- Four of these hold a servo motor together, from the rear housing through the frame into the front flange.
- Datum: the flange's joint face. The head bears on a copper sealing washer, 9 mm across, whose top is 158 mm behind the datum.
- Flange thread: M5 x 0.8 in cast aluminium, 13.5 mm of full thread, drilled to 16.
- Clearance holes: 5.5 mm. The head sits in a 9.4 mm recess, reached only from behind.
- The clamped aluminium joints must carry 15.1 N m by friction, at a mean radius of about 50 mm.
- The frame warms from 20 to 90 °C.
- 12,000 a year, for 3,000 motors.

The length follows from the stack: 158 mm to the flange plus 12 mm of engagement, 2.4 diameters, because the thread is in aluminium. That makes M5 x 170, a length worth heading specially at 12,000 a year. It is cold headed in 23MnB4 with a rolled thread, then zinc plated.

Friction needs 15.1 / (0.15 × 0.05) = 2,000 N in all, or 500 N a screw. A preload of 5 kN leaves ample reserve and stresses the thread to about 350 MPa.

Heat matters more. Aluminium outgrows the steel by 11e-6 × 70, which can add 160 MPa in the shank and 220 MPa in the thinner thread. Hardening to class 10.9 keeps the thread's 570 MPa well below yield.

The head is 8.5 mm across, to fit the recess, with a 4 mm hexagon socket that a long key reaches from behind. The thread is 22 mm long, and the plain shank stretches evenly.

CAD program (CadQuery, mm):

```python
"""Tie screw. M5 with the head of ISO 4762, longer than it is sold.

z = 0 is under the head, 158 mm behind the flange's joint face; the shank points to -z, toward the flange.
"""

import math

import cadquery as cq

tie_d = 5
tie_len = 170
tie_head_d, tie_head_h, tie_socket, tie_socket_depth = 8.5, 5, 4, 2.8


def screw(d, length, head, drive_af, drive_depth):
    """head: its outline (radius, z), from the shank to the top."""
    top = head[-1][1]
    body = (
        cq.Workplane("XZ")
        .polyline([(0, -length), (0.38 * d, -length), (d / 2, 0.12 * d - length), *head, (0, top)])
        .close()
        .revolve(360, (0, 0, 0), (0, 1, 0))
    )
    socket = (
        cq.Workplane("XY")
        .workplane(offset=top)
        .polygon(6, drive_af / math.cos(math.pi / 6))
        .extrude(-drive_depth)
    )
    return body.cut(socket)


r = tie_head_d / 2

result = screw(tie_d, tie_len, [(tie_d / 2, 0), (r, 0), (r, tie_head_h - 0.5), (r - 0.4, tie_head_h)], tie_socket, tie_socket_depth)
```
